A flat-pack steel cabinet stands on four of these, so 80,000 are needed a year. Heights here are from the floor, with the levelling foot screwed right in. The bought foot has an M8 stud and a base 7 mm high, which with the 3 mm head of a threaded insert in the leg's end takes up the lowest 10 mm; it can be run out another 14 mm. A rail 20 mm high and 15 mm deep is welded to one face of the leg, with its underside at 150 mm.

From 170 mm up, the leg stands inside a closed sheet-steel post with a clear bore of 15.9 x 15.9 mm; from 150 to 170 mm the post is open toward the rail. The buyer slides the post down over it and fixes it with one M4 screw at 310 mm, through the post's wall from inside the cabinet, square to the rail. Each leg carries 280 N, and dragging the loaded cabinet adds about 110 N sideways at the foot. The leg is painted and seen from all sides.

The post's bore leads to 15 mm square tube, which leaves 0.9 mm of play for paint and sliding. I use S235 with a 1 mm wall, a stock size for which ribbed M8 inserts are sold, so the foot needs no welded nut.

The leg is sawn to 320 mm and reaches from 10 to 330 mm above the floor. That puts 160 mm inside the closed post. With the foot run out, 110 N acts 184 mm below the start of that length and bends the tube at about 87 MPa, well inside S235.

A 1 mm wall won't hold an M4 thread, so the screw goes into a rivet nut. Its 6.2 mm hole is 300 mm from the lower end, in one wall only, and countersunk to 7 mm. The nut then lies flush and the post can slide over it. The hole is drilled in a jig after the rail is welded on, so it isn't moved by weld distortion.

The model, in CadQuery:

```python
"""Leg. z = 0 is its lower end, 10 mm above the floor."""

import cadquery as cq

NUT_HOLE = 6.2
NUT_SINK = 7
LEG = 15
TUBE_R = 1.5
TUBE_WALL, LEG_TOP, LEG_SCREW_Z = 1, 330, 310
FOOT_H = 7
INSERT_H = 3
LEG_END = FOOT_H + INSERT_H

leg = (
    cq.Workplane("XY")
    .rect(LEG, LEG)
    .extrude(LEG_TOP - LEG_END)
    .edges("|Z")
    .fillet(TUBE_R)
    .faces("|Z")
    .shell(-TUBE_WALL)
)
leg = (
    leg.copyWorkplane(cq.Workplane("XZ", origin=(0, -LEG / 2, 0)))
    .pushPoints([(0, LEG_SCREW_Z - LEG_END)])
    .cskHole(NUT_HOLE, NUT_SINK, 90, LEG / 2)  # the rivet nut lies flush, so that the post slides over it
)

result = leg
```
